- Fixes a drive wheel's axle under a steel arm so that it neither turns nor rocks.
- Axle: 20 diameter, level, with flats 16 apart at top and bottom. Its upper flat lies against the arm.
- Arm: 4 thick, underside flat for 22 each side of its centre line, which runs across the axle. Two 9 holes on that line stand 25 before and behind the axle's centre; there is access from above.
- The wheel's middle is 64 outside the arm's centre line.
- Loads: 18 N m of motor torque either way; 960 N upward at the wheel over a bump.
- Must come apart for a wheel change.
- Floor water and detergent.
- 4,000 a year, two per machine.

I squeeze the flats between this block and the arm. It is sawn from 6061-T6 bar and milled in one set-up: 44 × 68 × 26, as wide as the arm is flat.

The groove is 20.2 wide for the 20 axle and 15.7 deep for flats 16 apart. The block therefore stops 0.3 short of the arm, and all the screws' force goes into the axle.

The flats are 12 wide, so 18 N m needs 18 / 0.006 = 3 kN to keep them from rocking. The bump tips the axle about the arm's flat edge, 42 inside the wheel's middle, and asks 960 × 42 / 22 = 1.8 kN more. Two M8 screws give 5 kN easily.

The groove's floor is 10.3 thick. At 5 kN it bends to 2,500 × 22 / 778 = 71 MPa, against about 270 for the alloy. But an M8 screw tightened as usual, to some 20 N m, pulls 20 / (0.2 × 0.008) = 12.5 kN, and two of them would bend the floor to 12,500 × 22 / 778 = 353 MPa, past yield. So each screw gets 8 N m beyond what it takes to turn it in, and no more: 5 kN a screw, 10 kN in all, and 141 MPa in the floor. The M8 threads run through the full 26 mm, and the screws go in from above.

The part in CadQuery (millimetres):

```python
"""Axle clamp. Its groove is shallower than the axle's flats are apart, so the screws squeeze the axle against the arm."""

import cadquery as cq

SIDES = (-1, 1)
AXLE_D = 20
AXLE_FLATS = 16
CLAMP, CLAMP_HOLE_Y, CLAMP_SQUEEZE, AXLE_GROOVE = (44, 68, 26), 25, 0.3, AXLE_D + 0.2

width, length, height = CLAMP
groove = cq.Workplane("XY").rect(width, AXLE_GROOVE).extrude(CLAMP_SQUEEZE - AXLE_FLATS)
clamp = (
    cq.Workplane("XY")
    .rect(width, length)
    .extrude(-height)
    .cut(groove)
    .pushPoints([(0, s * CLAMP_HOLE_Y) for s in SIDES])
    .hole(8)
)

result = clamp
```
